We want a single pin for all five fingertips of a robot hand: 10,000 a year. It joins a steel link, with a 2 mm eye, to a glass-filled nylon lug with a reamed 2 mm hole.

- Four fingers: the lug is 5.5 mm wide, and a 2 mm link lies in a slot in its middle. The tip swings into a fork 9.4 mm wide, centred on the lug.
- Thumb: the lug is 4.1 mm wide. A 1.2 mm link lies beside it, its outer face 5.4 mm from the lug's far face. The fork's wall is 7.1 mm from that far face.

The link loads the pin with up to 62 N in a finger and 50 N in the thumb, and turns on it through every stroke, for 500,000 strokes. A technician must be able to take the pin out from outside with hand tools.

Both joints need nearly the same grip, so 5.6 mm under the head serves the 5.5 mm lug as well as the thumb's lug and link. A head of 3.2 x 0.6 mm stops one end. At the other a groove of 1.5 mm diameter takes a spring clip, which comes off with a small tool.

Behind the groove stand 0.8 mm of shank. The whole pin is 7.5 mm long and stays inside both forks.

The shank is ground to 1.97 mm, for 0.03 mm of play. The thumb bends it most, because the middle of its link lies 0.7 mm outside the lug. Reckoned to 1 mm inside the lug, 50 N x 1.7 mm = 85 N mm gives 113 MPa at most. The eye's wear matters more, so it is stainless 420, hardened to 50 HRC.

At 10,000 a year, heading forms the head from wire without turning the shank down from bar.

The part in CadQuery (millimetres):

```python
"""Link pin."""

import cadquery as cq

LINK_PIN_D = 2
LINK_PIN_GRIP = 5.6

PIVOT_PLAY = 0.03
LINK_PIN_HEAD = (3.2, 0.6)
LINK_PIN_END = 0.8
CLIP_GROOVE = {1.5: 0.5, 1.9: 0.6}

r, (d, h), grip, far = (LINK_PIN_D - PIVOT_PLAY) / 2, LINK_PIN_HEAD, LINK_PIN_GRIP, LINK_PIN_GRIP + CLIP_GROOVE[1.5]

# A half section in (r, z), to revolve about z.
pin = (
    cq.Workplane("XZ")
    .polyline([
        (0, h),
        (d / 2 - 0.15, h),
        (d / 2, h - 0.15),
        (d / 2, 0),
        (r, 0),
        (r, -grip),
        (0.75, -grip),
        (0.75, -far),
        (r, -far),
        (r, 0.2 - far - LINK_PIN_END),
        (r - 0.2, -far - LINK_PIN_END),
        (0, -far - LINK_PIN_END),
    ])
    .close()
    .revolve(360, (0, 0, 0), (0, 1, 0))
)

result = pin
```
